A water-cooled trap cleans furnace exhaust ahead of a vacuum pump. Its housing lifts off a base for cleaning, and this part is the housing's lower rim. Heights count up from its sealing face, which looks down.

- Carries a pipe of 159 mm bore, its end 163 mm outside for 2.5 mm, standing at height 12 mm.
- Seals on a 158 × 5.3 mm O-ring, centred by a 152.7 mm lip 2 mm high. A spacer ring, 172 to 183 mm, backs the face.
- Twelve M6 screws on a 192 mm circle come from below to height 8.9 mm, greased, at 5 N·m.
- A locating pin with a 6 mm shank sits on that circle, midway between two screws.
- Discs of 148 mm must slide through without catching.
- 1e-6 mbar; leak below 1e-8 mbar·l/s; 150 °C bake; thin ammonia and hydrogen chloride.
- Floor space 260 × 260 mm; the inlet flange overhangs at height 26.5 mm.
- 200 a year.

The screws set the thickness: 9 mm takes their full 8.9 mm of thread and hides the tips. A greased screw pulls 5 / (0.15 × 0.006) = 5.6 kN, 4.5 mm outside the spacer ring's edge. Over its 48 mm share of the rim that bends the flange at 5600 × 4.5 / (48 × 9² / 6) = 39 MPa, so strength asks for no more.

It is a ring cut from 304 plate and turned, and it welds readily to the pipe. A collar 5 mm higher holds the pipe's end in a 163.3 mm socket, 2 mm deep. The seal face, lip seat and holes are cut after welding, because the weld's heat would pull a finished face out of flat.

The bore is 153 mm for the first 3 mm, to seat the lip. It then cones out to the pipe's 159 mm. A square step there would be a 3 mm ledge for the discs to catch on as the housing lifts.

The 5.98 mm pin hole grips a 6 mm shank.

The model, in CadQuery:

```python
"""Body flange."""

from math import cos, radians, sin
import cadquery as cq

SEAT_D = 153
FLANGE_D, FLANGE_T, HUB_D, COLLAR_H, EDGE = 216, 9, 172, 5, 0.5
BOLT_CIRCLE = 192
BOLTS = 12
BOLT_START = 15
BOLT_D = 6
PIN_ANGLE = -60
PIN_SEAT = 5.98
RING_SEAT = 3  # above it the flange's bore opens in a cone to the shell's, and slides past the discs
SHELL_D = 165
SHELL_WALL = 3
SHELL_SEAT = 12
WELD_PLAY = 0.3
SHELL_BORE = SHELL_D - 2 * SHELL_WALL
SHELL_FOOT_D = 163


def polar(diameter, angle):
    return diameter / 2 * cos(radians(angle)), diameter / 2 * sin(radians(angle))


BOLT_PLACES = [polar(BOLT_CIRCLE, BOLT_START + k * 360 / BOLTS) for k in range(BOLTS)]
PIN_PLACE = polar(BOLT_CIRCLE, PIN_ANGLE)


hub = (
    cq.Workplane("XY")
    .circle(HUB_D / 2)
    .extrude(FLANGE_T + COLLAR_H)
    .faces(">Z")
    .edges()
    .chamfer(EDGE)
)
bore_cone = cq.Solid.makeCone(
    SEAT_D / 2, SHELL_BORE / 2, SHELL_SEAT - RING_SEAT, pnt=cq.Vector(0, 0, RING_SEAT)
)

flange = (
    cq.Workplane("XY")
    .circle(FLANGE_D / 2)
    .extrude(FLANGE_T)
    .edges("%CIRCLE")
    .chamfer(EDGE)
    .union(hub)
    .faces(">Z")
    .workplane()
    .cboreHole(SEAT_D, SHELL_FOOT_D + WELD_PLAY, FLANGE_T + COLLAR_H - SHELL_SEAT)
    .cut(cq.Workplane(obj=bore_cone))
)
flange = flange.faces("<Z").edges(cq.selectors.RadiusNthSelector(0)).chamfer(EDGE)

flange = (
    flange.copyWorkplane(cq.Workplane("XY", origin=(0, 0, FLANGE_T)))
    .pushPoints(BOLT_PLACES)
    .hole(BOLT_D)
    .pushPoints([PIN_PLACE])
    .hole(PIN_SEAT)
)

result = flange
```
